Background: the ram of a test machine rises under a carriage plate, driven by a vertical screw. A sensor normally stops it. If the sensor fails, this part must end the stroke softly.

- First contact: when the ram's top face is 102 mm below the plate's flat underside, about 10 mm after the sensor's position.
- On the same axis, a ball nut of 40 mm diameter projects 48 mm below the plate, and the 25 mm screw runs on down through it.
- The ram's top face is 52 mm wide, with a 42 mm bearing bore on the axis.
- Two round cushions of 44 mm diameter rise past the part, their centres 60 mm in front of and behind the axis.
- Moving mass about 59 kg, speed 100 mm/s. The motor's rotor, geared to the screw, stores about 10 J more.
- Yearly need: 20.

The moving mass brings only 0.5 × 59 × 0.1² = 0.3 J; nearly all the energy is the rotor's 10 J. What shapes the part is the nut and screw in the middle, which leave only a ring for it. A length of rubber tube, cut square, fits round them and needs no mould for 20 pieces.

The bore is 42 mm, 1 mm clear of the nut all round. The outside is 54 mm, which leaves 11 mm to each cushion. The ring lands on the metal round the bearing bore and overhangs the 52 mm face by 1 mm on two sides.

The length is 102 mm, from the plate to the point of contact. The upper end is glued to the plate's underside, as the bore does not grip the nut. The nut ends 54 mm above the ring's lower end, so the rubber meets the ram long before the nut could. With a section of 905 mm² and a rubber modulus of about 5 MPa, the ring gives some 20 mm while it takes up this energy, if the drive is cut off at contact. That is to be tested.

CAD program (FreeCAD, mm):

```python
"""Ram stop. A rubber sleeve round the nut; the ram meets it about 10 mm past the upper sensor, if that has failed to stop the drive.
z = 0 is the sleeve's lower end, 102 mm below the plate."""

import FreeCAD as App
import Part
from FreeCAD import Vector

RAIL_Z = 1372
BUSH_H = 40
CARRIAGE_Z = RAIL_Z + BUSH_H
LIFT_UP = 470
STOP_D = 54
STOP_BORE = 42
PLATE_T = 15
CROSSHEAD_Z = 685
SLIDE_H = 100
YOKE_T = 40
CROSSHEAD_TOP = CROSSHEAD_Z + PLATE_T
YOKE_Z = CROSSHEAD_TOP + SLIDE_H
YOKE_TOP = YOKE_Z + YOKE_T
STOP_L = CARRIAGE_Z - YOKE_TOP - LIFT_UP
bore = STOP_BORE
outside = STOP_D
width = STOP_L

ring = Part.makeCylinder(outside / 2, width)
ring = ring.cut(Part.makeCylinder(bore / 2, width + 2, Vector(0, 0, -1)))

result = ring
Part.show(result)
```
